Pulled rearward by a gloved hand, this sleeve frees the bit of an SDS-plus chuck. Positions are from the plane of the two locking balls.
- It slides 8 mm on a 20 mm steel body with flats 17 mm apart.
- It rests forward against a wire ring, 22 mm across and of 2 mm wire, centred 18.1 mm ahead.
- It carries a steel ring over the balls: a knurled spigot 27 mm across and 4 mm long, front face 6 mm ahead, then a 31 mm rim. Freed balls need 23.6 mm diameter for 4.5 mm ahead of that face.
- A return spring, 32.4 mm inside and 36 mm outside, starts 11 mm ahead and gives 15 to 21 N.
- In front is a rubber cap, 37.2 mm across, whose rear face lies 18.5 mm ahead. Its spigot, 28 to 32.6 mm in diameter, reaches from there to 14 mm ahead.
- Behind is another sleeve: a 46.8 mm neck from 17 mm, and a 52 mm bead at 28 mm that ends the stroke.
- Stops take 250 N. Concrete dust must stay out.
- Outside limit 60 mm; 60,000 a year.

At 60,000 a year a moulding gives the grip, the hub and the stops in one shot, so the sleeve is PA6-GF30 from a straight-pull tool, with draft on its steps. One 2.5 mm web joins the outer shell to the hub.

The hub's 26.9 mm seat grips the knurled spigot, and its end backs the steel rim, so a pull does not rely on the press fit. Its 31 mm outside centres the spring.

At the front a cove of the wire's own radius cups the stop ring. It spreads 250 N over about 56 mm², or 4.5 MPa. Behind it the bore follows the body's flats with about 0.2 mm of gap, which keeps dust from the balls and stops the sleeve turning.

Three steps face forward, so that fingers push on them as they pull back. The skirt overlaps the neck by 3 mm at rest and stops 8 mm short of the bead.

The part in CadQuery (millimetres):

```python
"""Release sleeve.

It stands along z, with z = 0 at its front face, 18.3 mm ahead of the plane of the balls; z runs rearward.
"""

from math import radians, sqrt, tan
import cadquery as cq

LENGTH = 87.5
RIM_ROUND, EDGE = 1, 0.5  # rear rim of either sleeve; small edges
DRAFT_ANGLE = 0.6
DRAFT = tan(radians(DRAFT_ANGLE))
WALL, ROOT_R = 2.5, 0.25  # of the mouldings
PLAY = 0.3  # on the diameter, over the body, and the least over the neck
BALL_Z = 26.5
BODY_L, BODY_D, FLATS = 83, 20, 17
SNAP_WIRE = 2
PUNCH_R = 1  # corners of the keyed hole
HOLDING_SPIGOT_D, HOLDING_SPIGOT_L = 27, 4  # knurled
CAP_L = 12.5
RELEASE_L, NOSE_R, TAPER_L, SEAM = 38.3, 19.1, 7.5, 0.2
STEPS, STEP_R, STEP_Z, STEP_H, STEP_PITCH, STEP_ROUND = 3, 21.2, 10.7, 1, 3.7, 0.8
SKIRT_R, SKIRT_Z, SWELL_R, SWELL_ROUND = 25.7, 23.5, 23.9, 28
WEB_Z, POCKET_R, HOLLOW_R, HOLLOW_Z = 4.8, 17, 18.4, 26
HUB_R, RECESS_R = 15.5, 11.8  # the hub carries the holding ring and centres the sleeve spring
COVE_R, COVE_L = 11.05, 1.2  # a seat of the wire's own radius, which cups the snap ring
KEYED_L = 6  # over this length the bore follows the body's flats, which keeps dust from the balls
GRIP = 0.1  # press fit on the holding ring's spigot, whose knurl bites deeper
NECK_R = 23.4
BODY_X = LENGTH - BODY_L
RELEASE_X = CAP_L + SEAM
BALL_X = BODY_X + BALL_Z
HOLDING_X = BALL_X - 2 - HOLDING_SPIGOT_L  # the land of its bore lies over the locked balls


def corner(section, point):
    """Selects the corner of a section that lies nearest to the point."""
    return section.reset().vertices(cq.selectors.NearestToPointSelector((*point, 0)))


def keyed_hole():
    """Slides over the body and its flats."""
    r, y = (BODY_D + PLAY) / 2, (FLATS + PLAY) / 2
    x = sqrt(r**2 - y**2)
    return (
        cq.Sketch()
        .segment((-x, -y), (x, -y))
        .arc((x, -y), (r, 0), (x, y))
        .segment((x, y), (-x, y))
        .arc((-x, y), (-r, 0), (-x, -y))
        .assemble()
        .vertices()
        .fillet(PUNCH_R)
        .reset()
    )


bore, seat, skirt = (BODY_D + PLAY) / 2, (HOLDING_SPIGOT_D - GRIP) / 2, NECK_R + PLAY / 2
web, shoulder, hub_end = WEB_Z + WALL, HOLDING_X - PLAY - RELEASE_X, HOLDING_X + HOLDING_SPIGOT_L - RELEASE_X
roots = [(STEP_R + k * STEP_H + STEP_PITCH * DRAFT, STEP_Z + k * STEP_PITCH) for k in range(STEPS)]
noses = [(STEP_R + (k + 1) * STEP_H, STEP_Z + k * STEP_PITCH) for k in range(STEPS - 1)] + [(SWELL_R, roots[-1][1])]
swell = (SKIRT_R - (RELEASE_L - SKIRT_Z) * DRAFT, SKIRT_Z)
points = [
    (NOSE_R, 0), (STEP_R, TAPER_L), *[p for step in zip(roots, noses) for p in step], swell, (SKIRT_R, RELEASE_L),
    # inside of the shell
    (skirt + (RELEASE_L - HOLLOW_Z) * DRAFT, RELEASE_L), (skirt, HOLLOW_Z), (HOLLOW_R, web),
    # hub: the holding ring bears on its end
    (HUB_R + (hub_end - web) * DRAFT, web), (HUB_R, hub_end), (seat, hub_end), (seat, shoulder),
    # recess for the freed balls, wall for the keyed bore, and cove
    (RECESS_R + (shoulder - web) * DRAFT, shoulder), (RECESS_R, web), (bore + EDGE, web), (bore + EDGE / 2, KEYED_L),
    (0, KEYED_L), (0, COVE_L), (COVE_R, COVE_L), (COVE_R, 0),
    # pocket for the cap's spigot
    (bore + WALL, 0), (bore + WALL + WEB_Z * DRAFT, WEB_Z), (POCKET_R, WEB_Z), (POCKET_R + WEB_Z * DRAFT, 0),
]
rounds = [
    (SWELL_ROUND, [swell]),
    (RIM_ROUND, [(SKIRT_R, RELEASE_L)]),
    (STEP_ROUND, [(NOSE_R, 0), *noses[:-1]]),
    (EDGE, [noses[-1], (HOLLOW_R, web), (HUB_R, web), (RECESS_R, web), (POCKET_R, WEB_Z), (bore + WALL, WEB_Z)]),
    (ROOT_R, [(seat, shoulder)]),
    (SNAP_WIRE / 2, [(COVE_R, COVE_L)]),
]
bevels = [(ROOT_R, (skirt, RELEASE_L)), (ROOT_R, (HUB_R, hub_end)), (EDGE, (seat, hub_end))]

section = cq.Sketch().polygon([*points, points[0]])
for radius, places in rounds:
    for place in places:
        section = corner(section, place).fillet(radius)
for length, place in bevels:
    section = corner(section, place).chamfer(length)
section.reset()

sleeve = cq.Workplane("XZ").placeSketch(section).revolve(360, (0, 0, 0), (0, 1, 0))
hole = cq.Workplane("XY").placeSketch(keyed_hole()).extrude(KEYED_L, taper=-DRAFT_ANGLE)

result = sleeve.cut(hole)
```
